- Guides the rubber track round the tail of a small track unit.
- Measure inward from the axle's shoulder, along the axle.
- Axle: 4.98 mm; shoulder 7 mm across at 0; a spacer 6.8 mm across bears at 15.5.
- Bearings to use: two of 5 × 11 × 5, inner ring 6.9 mm across. One must touch the shoulder and one the spacer.
- Track: centred at 9.5, its inside 11 mm from the axis. A channel 12.4 wide runs between two rows of lugs 2.2 high.
- A fixed boss, 12 mm across, ends 0.5 mm outside the shoulder.
- Turns at up to about 300 rpm; takes a 30 N knock through the track.
- Floor dust, dry air. 40 a year.

The track's channel sets the shape: a plain roller 22 mm across and 12 mm wide, with 0.2 mm of play to the lugs on each side. The lugs' square ends keep the track in line, so the roller needs no flanges.

The axle leaves 15.5 mm between shoulder and spacer. A 16 mm boss extends the roller outward to fill it, which puts the bearings at the two ends, 10.5 mm apart from middle to middle.

Filament-printed PETG is enough for a 30 N knock: even on one bearing seat of 11 × 5 mm it makes 0.55 MPa. The seats are reamed from both sides to 10.97 mm, and only the outer rings are pressed. A shoulder between them stops each ring. Its lower side slopes at 45°, so it prints without support.

The model, in FreeCAD:

```python
"""Idler. z = 0 is the inner face, at the spacer; z points outward, to the axle's shoulder at z = 15.5."""

import FreeCAD as App
import Part
from FreeCAD import Vector

LEAD_IN = 0.4
TIGHT = 0.03  # the bearings' seats are reamed so much under size
IDLER_R = 11
IDLER_W, IDLER_BOSS_D, IDLER_LONG, IDLER_EDGE = 12, 16, 15.5, 0.2
IDLER_BEARING = (5, 11, 5, 6.9)  # 685
IDLER_SEATS = (0, IDLER_LONG - IDLER_BEARING[2])
SHOULDER = 0.8  # that the outer rings stop on; the lower one slopes at 45 degrees so that it prints


def bearing_bore(bearing, seats, length, mouth=LEAD_IN, start=0):
    """Half section of a bore that takes a bearing from each end, from its mouth at z = start up."""
    r, low, high = (bearing[1] - TIGHT) / 2, seats[0] + bearing[2], seats[1]
    return [(r + mouth, start), (r, start + mouth), (r, low), (r - SHOULDER, low + SHOULDER), (r - SHOULDER, high), (r, high), (r, length - LEAD_IN), (r + LEAD_IN, length)]


profile = [(IDLER_R - IDLER_EDGE, 0), (IDLER_R, IDLER_EDGE), (IDLER_R, IDLER_W - IDLER_EDGE), (IDLER_R - IDLER_EDGE, IDLER_W), (IDLER_BOSS_D / 2, IDLER_W),
           (IDLER_BOSS_D / 2, IDLER_LONG), *bearing_bore(IDLER_BEARING, IDLER_SEATS, IDLER_LONG)[::-1]]
points = [Vector(r, 0, z) for r, z in profile]
idler = Part.Face(Part.makePolygon(points + points[:1])).revolve(Vector(0, 0, 0), Vector(0, 0, 1), 360)

result = idler
Part.show(result)
```
